The right ankle of a walking frame has no motor, so a spring has to keep the toes from dropping. Please design it.

It sits round the ankle axis between a lug on the shank, on the inner side, and a bracket on the foot, on the outer side. The ring-shaped room is 35 mm inside, 50 mm outside and 18.9 mm long. Both neighbours can be slotted for its ends, out to 32 mm from the axis, but not within 50° of straight up or down, where the end stops are.

The foot swings 25° either way. Seen from outside the leg, toes down is clockwise. We want about 1 N m of lift with the foot level, none at 10° toes up so that it can be fitted unstressed, and less than 4 N m at 25° down. It is greased, and works at every step. 150 a year.

1 N m over 10° sets the rate at 0.1 N m a degree. In a ring-shaped room round an axle, a torsion spring is the natural form. I coil it from 4 mm spring wire on a 42 mm mean diameter, with 3.33 turns: 206,000 × 4⁴ / (64 × 42 × 3.33) ≈ 5,900 N mm a radian, or 0.10 N m a degree.

At 25° toes down it is wound by 35° and gives 3.6 N m. The wire then sees about 600 MPa, moderate for spring wire, though the life in steps is to be tested.

The coil is left-handed, so toes down winds it tighter. It then shrinks to about 37 mm inside and still clears the 35 mm core. A pitch of 4.3 mm keeps the turns from rubbing and the length at 18.3 mm. Each end runs out straight for 20.5 mm, tangent to the coil, and drops into its slot without a hook or screw. After coiling it is stress-relieved.

The program shows it in place at 6° toes up, where it is already wound by 4°. Free, it must have 4° less coil between its straight ends than drawn: 1195° instead of 1199°. Coiled as drawn, it would be slack at 6° toes up and lift by only 0.6 N m with the foot level.

CAD program (build123d, mm):

```python
"""Ankle spring right, about the ankle axis, with Y up the shank and Z outward.

Drawn in place at 6° toes up, wound by 4°; the free spring has 4° less coil.
"""

import math
from functools import cache
from build123d import *

TOES_UP = 6


def polar(r, angle):
    return r * math.cos(math.radians(angle)), r * math.sin(math.radians(angle))


SPRING_WIRE = 4
SPRING_R = 21
SPRING_PITCH = 4.3
SPRING_LEG = 20.5
SPRING_Z = -12.3
SPRING_START = 200
SPRING_END = -35
SPRING_WRAP = 4 * 360 + SPRING_END - TOES_UP - SPRING_START


def spring_leg(angle, way):
    """Root and tip of the left spring's leg that leaves the coil at an angle, counterclockwise (1) or clockwise (-1)."""
    root = Vector(*polar(SPRING_R, angle))
    return root, root + polar(SPRING_LEG, angle + way * 90)


def spring_tips():
    rise = SPRING_PITCH * SPRING_WRAP / 360
    return spring_leg(SPRING_START, -1)[1] + (0, 0, SPRING_Z), spring_leg(SPRING_START + SPRING_WRAP, 1)[1] + (0, 0, SPRING_Z + rise)


@cache
def make_ankle_spring_left():
    """Toes down winds it tighter."""
    count = SPRING_WRAP // 15
    coil = [Vector(*polar(SPRING_R, SPRING_START + SPRING_WRAP * k / count), SPRING_Z + SPRING_PITCH * SPRING_WRAP / 360 * k / count) for k in range(count + 1)]
    first, last = ([root + (tip - root) * k / 4 for k in range(1, 5)] for root, tip in zip((coil[0], coil[-1]), spring_tips()))
    wire = Edge.make_spline(first[::-1] + coil + last)
    with BuildPart() as spring:
        with BuildSketch(Plane(wire @ 0, z_dir=wire % 0)):
            Circle(SPRING_WIRE / 2)
        sweep(path=wire)
    return spring.part


piece = make_ankle_spring_left()

with BuildPart() as other:
    add(mirror(piece, Plane.YZ, mode=Mode.PRIVATE))

result = other.part
```
